This is the fixed foot of a robot arm that carries 7 kg; it houses the first joint's drive. Heights are from the mounting face, radii from the vertical joint axis.

- Below: three M8 bolts at radius 100 (30°, 150°, 270°); 6 mm pins at radius 96 (37°, 143°).
- Drive: 142 mm reducer ring with twelve M5 screws on a 132 mm circle. Its 7 mm motor flange rests at height 119; the 110 mm motor, with brake and encoder, hangs down to 38. A 150 × 10 mm shaft seal ends at 183. The next link turns 1 mm above that; at zero, a notch in its rim meets one in the base at 90°, both 5 mm wide for the mastering key.
- Brake and encoder reachable from below, behind a cover 149 mm across and 1.9 mm thick, with six M3 screws on a 136 mm circle.
- Crash stop at height 164, at the back (90°): two M10 screws at 18 kN pinch the wall between an inner shoe (radius 74) and an outer strap, and slide 22° either way.
- Connector plate at the back, 106 × 108 mm, 96 from the axis, centre at 59; M4 screws 96 × 98 apart.
- M8 breather.
- Loads: 860 N m in a crash, tilting or twisting.
- Indoors, IP40; 200 a year.

A closed pot with an inner shelf calls for a core, and 200 a year suits sand casting. I cast it in A356-T6, upside down, round one core held at the mouth and at the floor opening.

The shelf is 12 mm thick and tapped through for the twelve M5 screws. Pilot, seal seat and shelf are bored from the top in one go, so they share an axis. The side walls are about 10 mm, and 7 mm where the outside is cut back above the bolts. At the stop the outside is milled to radius 84.5, which leaves an even 10 mm for the M10 screws to pinch, with a slot 101 mm long for their slide.

Three lobes carry the bolts on 27 mm of metal, and only three pads touch below, so the base can't rock. Tilting loads a bolt with 860 / 0.15 = 5.7 kN, which an M8 holds. A 120 mm floor opening gives access to brake and encoder, with a 2 mm recess for its cover. The rear pad has an 84 × 90 mm window behind the connector plate.

CAD program (CadQuery, mm):

```python
"""Base."""

import math
import cadquery as cq

J1_FACE = 184  # mounting face to the J1 output face
SEAM = 1  # gap between two links
STOCK = 2  # on machined faces of castings
DRAFT = 1.5
LEAD_IN = 0.5
SLIP = 0.04  # play of a pilot or a bonded seat
CLEAR = {3: 3.4, 4: 4.5, 5: 5.5, 6: 6.6, 8: 9, 10: 11}
ZERO_NOTCH = (5, 8, 3, 1.7)  # width, depth, length and corner of the notches that line up across each seam at zero, and take a 5 mm key between their flanks for mastering
DRILL_POINT = 140

# the J1 drive
RING_D = 142  # outer ring of the crossed-roller bearing, with the flexspline
RING_PCD = 132
RING_M = 5
WIDTH = 42
FLANGE_T = 16  # output flange
SEAL_D = 150
HOUSING_D = 110  # motor
HOUSING_FLANGE = 7
RING_HOLES = 12
SEAL_W = 10
SHELF_T = 12
PILOT_LEAD_IN = 1

# the J1 stop
STOP_Z = 38  # middle of the shoe in the drive
TRACK_R = 84.5
STRAP_W = 25.4
STRAP_SPAN = 80
STOP_SCREW = 10
STOP_SLOT = 101  # length of the slot in the wall, which allows 22 degrees either way
TRACK_RUN, TRACK_CUTTER = 23, 63  # angle by which the milled track passes each end of the strap; it runs out with the cutter's diameter

FOOT_R, WAIST_R, NECK_R, STEP_Z, PAD_H, PAD_W = 95, 88.5, 86, 154, 3, 34
LOBES, LOBE_AT, LOBE_R, LOBE_H = (30, 150, 270), 66, 45, 70
SCALLOP_AT, SCALLOP_R, SCALLOP_LOW, SCALLOP_HIGH = -17, 104, 38, 66
BOLT_R, BOLT_SEAT = 100, 28
BASE_PINS = [(96, 37), (96, 143)]
PIN_D = 6
PIN_L = 12
FLOOR_Z = 12
FLOOR_HOLE = 120
FLOOR_RECESS = (150, 2)
FLOOR_PCD = 136
PANEL_Y = 96
PANEL_Z = 59
PANEL = (106, 108)
WINDOW = (84, 90)
PANEL_SCREWS = [(x, y) for x in (-48, 48) for y in (-49, 49)]
BREATHER_ANGLE = 45
BREATHER_Z = 68
BREATHER_R = 88

MOUTH = J1_FACE - SEAM
J1_SEAT = J1_FACE - WIDTH - FLANGE_T
SHELF = J1_SEAT - HOUSING_FLANGE
RELIEF_D = SEAL_D - 1.5  # the casting's bore between seal and pilot


def polar(r, a):
    return r * math.cos(math.radians(a)), r * math.sin(math.radians(a))


def top(z):
    """A face at height z that looks up."""
    return cq.Workplane("XY", origin=(0, 0, z))


def turned(body, a):
    return body.rotate((0, 0, 0), (0, 0, 1), a)


def revolved(profile):
    """The solid of (radius, z) or (radius, z, fillet) corners, revolved about the z axis."""
    section = cq.Sketch().polygon([p[:2] for p in [*profile, profile[0]]])
    for r, z, radius in (p for p in profile if len(p) > 2):
        section = section.reset().vertices(cq.selectors.NearestToPointSelector((r, z, 0))).fillet(radius)
    return cq.Workplane("XZ").placeSketch(section.reset()).revolve(360, (0, 0, 0), (0, 1, 0))


def blind_hole(d, depth, drill, drilled):
    """A reamed or tapped hole that runs up from the origin, with its core hole."""
    tip = drilled + drill / 2 / math.tan(math.radians(DRILL_POINT / 2))
    return revolved([(0, 0), (d / 2, 0), (d / 2, depth), (drill / 2, depth), (drill / 2, drilled), (0, tip)])


def trilobe():
    """The band round the three lobes and the foot."""
    r = FOOT_R - 2
    tilt = math.degrees(math.acos((r - LOBE_R) / LOBE_AT))
    band = top(PAD_H).moveTo(*polar(r, LOBES[0] - tilt))
    for a in LOBES:
        x, y = polar(LOBE_AT, a)
        (x1, y1), (x2, y2) = polar(LOBE_R, a - tilt), polar(LOBE_R, a + tilt)
        band = (
            band.lineTo(x + x1, y + y1)
            .threePointArc(polar(LOBE_AT + LOBE_R, a), (x + x2, y + y2))
            .lineTo(*polar(r, a + tilt))
            .threePointArc(polar(r, a + 60), polar(r, a + 120 - tilt))
        )
    return band.close()


def base_skin():
    mouth = MOUTH + STOCK
    base = revolved([(0, PAD_H), (FOOT_R, PAD_H), (WAIST_R, STEP_Z, 2), (NECK_R + 0.5, STEP_Z + 2.5), (NECK_R - 0.1, mouth), (0, mouth)])
    base = base.union(trilobe().extrude(LOBE_H - PAD_H, taper=DRAFT))

    scallop = (
        cq.Workplane("XZ")
        .moveTo(SCALLOP_R, STEP_Z + 3)
        .lineTo(SCALLOP_R + 2, SCALLOP_HIGH)
        .tangentArcPoint((SCALLOP_R + 29, SCALLOP_LOW), relative=False)
        .lineTo(SCALLOP_R + 29, STEP_Z + 3)
        .close()
        .revolve(90, (0, 0, 0), (0, 1, 0))
    )
    scallop = turned(scallop, -45).translate((SCALLOP_AT, 0, 0))
    for a in LOBES:
        base = base.cut(turned(scallop, a))

    # three feet
    end_r = LOBE_R - 0.3
    corner = LOBE_AT + math.sqrt(end_r ** 2 - (PAD_W / 2) ** 2)
    foot = (
        cq.Workplane("XY")
        .moveTo(BOLT_R - 15, -PAD_W / 2)
        .lineTo(corner, -PAD_W / 2)
        .threePointArc((LOBE_AT + end_r, 0), (corner, PAD_W / 2))
        .lineTo(BOLT_R - 15, PAD_W / 2)
        .close()
        .extrude(PAD_H, taper=3)
        .rotate((0, 0, 0), (1, 0, 0), 180)
        .translate((0, 0, PAD_H))
    )
    for a in LOBES:
        base = base.union(turned(foot, a))

    # pad of the connector plate
    outline = cq.Sketch().rect(PANEL[0] + 8, 30 + 2 * (STOCK + 1.6)).vertices().fillet(3).reset()
    pad = (
        cq.Workplane("XY", origin=(0, PANEL_Y - 15, PAD_H))
        .placeSketch(outline)
        .extrude(PANEL_Z + PANEL[1] / 2 + 1 - PAD_H, taper=1.1)
    )
    return base.union(pad)


def base_room():
    """The cored room, with the way through the drive's shelf."""
    shelf, neck = SHELF - SHELF_T, HOUSING_D / 2 + 2
    return revolved([(0, PAD_H - 1), (FLOOR_HOLE / 2, PAD_H - 1), (FLOOR_HOLE / 2, FLOOR_Z), (83, FLOOR_Z, 5), (81, shelf, 5),
                     (neck, shelf), (neck, J1_SEAT), (0, J1_SEAT)])


def drive_seat():
    """Mouth, seal seat and pilot that take a drive."""
    seal, relief, ring = SEAL_D / 2, RELIEF_D / 2, (RING_D + SLIP) / 2
    pilot = SHELF + HOUSING_FLANGE + 4
    return revolved([(0, MOUTH), (seal + LEAD_IN, MOUTH), (seal, MOUTH - LEAD_IN), (seal, MOUTH - SEAL_W), (relief, MOUTH - SEAL_W),
                     (relief, pilot), (ring + PILOT_LEAD_IN, pilot), (ring, pilot - PILOT_LEAD_IN), (ring, SHELF), (0, SHELF)])


def stop_track():
    """The strap's track, left bare on the outside of the wall."""
    middle, outer = TRACK_R + TRACK_CUTTER / 2, TRACK_R + TRACK_CUTTER
    half = STRAP_SPAN / 2 + TRACK_RUN
    first, last = 90 - half, 90 + half
    (x1, y1), (x2, y2) = polar(middle, first), polar(middle, last)
    (u1, v1), (u2, v2) = polar(TRACK_CUTTER / 2, first - 90), polar(TRACK_CUTTER / 2, last + 90)
    return (
        top(J1_SEAT + STOP_Z - STRAP_W / 2 - 0.5)
        .moveTo(*polar(TRACK_R, first))
        .threePointArc((0, TRACK_R), polar(TRACK_R, last))
        .threePointArc((x2 + u2, y2 + v2), polar(outer, last))
        .threePointArc((0, outer), polar(outer, first))
        .threePointArc((x1 + u1, y1 + v1), polar(TRACK_R, first))
        .close()
        .extrude(STRAP_W + 1)
    )


def stop_slot():
    """The slot for the strap's screws."""
    outside, inside = TRACK_R + 0.5, math.sqrt(RELIEF_D ** 2 - STOP_SLOT ** 2) / 2 - 0.5
    return (
        cq.Workplane("XZ", origin=(0, outside, J1_SEAT + STOP_Z))
        .rect(STOP_SLOT, CLEAR[STOP_SCREW])
        .extrude(outside - inside)
        .edges("|Y")
        .fillet(STOP_SCREW / 2)
    )


def zero_notch():
    """In the rim of the seam's face."""
    width, depth, length, corner = ZERO_NOTCH
    return (
        cq.Workplane("XY", origin=(0, NECK_R + (width - depth) / 2, MOUTH))
        .rect(width, depth + width)
        .extrude(-length)
        .edges("|Z")
        .fillet(corner)
    )


link = base_skin().cut(base_room())

# seat of the drive
link = link.cut(top(MOUTH).rect(2 * NECK_R + 4, 2 * NECK_R + 4).extrude(STOCK + 0.5))
link = link.cut(drive_seat())
link = link.cut(top(SHELF).polarArray(RING_PCD / 2, 15, 360, RING_HOLES).circle(RING_M / 2).extrude(-SHELF_T - 1))
link = link.cut(stop_track()).cut(stop_slot()).cut(zero_notch())

# floor
link = link.cut(top(PAD_H).circle(FLOOR_RECESS[0] / 2).extrude(FLOOR_RECESS[1]))
link = link.cut(top(PAD_H).polarArray(FLOOR_PCD / 2, 0, 360, 6).circle(3 / 2).extrude(FLOOR_Z - PAD_H + 1))

# pins and bolts
pin_hole = blind_hole(PIN_D + 0.02, PIN_L / 2 + 1, 5.8, PIN_L / 2 + 2)
for pin in BASE_PINS:
    link = link.cut(pin_hole.translate((*polar(*pin), 0)))
BASE_BOLTS = [polar(BOLT_R, a) for a in LOBES]
link = link.cut(top(0).pushPoints(BASE_BOLTS).circle(CLEAR[8] / 2).extrude(BOLT_SEAT))
link = link.cut(top(BOLT_SEAT - 1).pushPoints(BASE_BOLTS).circle(16 / 2).extrude(SCALLOP_HIGH - 10 - BOLT_SEAT + 1))

# connector plate
panel_face = cq.Workplane("XZ", origin=(0, PANEL_Y, PANEL_Z))
link = link.cut(panel_face.rect(PANEL[0] + 10, 2 * PANEL_Z).extrude(-4))
link = link.cut(panel_face.rect(*WINDOW).extrude(28).edges("|Y").fillet(7))
panel_hole = blind_hole(4, 10, 3.3, 11.4).rotate((0, 0, 0), (1, 0, 0), 90)
for x, z in PANEL_SCREWS:
    link = link.cut(panel_hole.translate((x, PANEL_Y, PANEL_Z + z)))

# breather
breather_face = cq.Workplane(cq.Plane(
    origin=(*polar(BREATHER_R, BREATHER_ANGLE), BREATHER_Z), xDir=(0, 0, 1), normal=(*polar(1, BREATHER_ANGLE), 0)))
link = link.cut(breather_face.circle(12 / 2).extrude(5))
link = link.cut(breather_face.circle(8 / 2).extrude(-11.5))

result = link
```
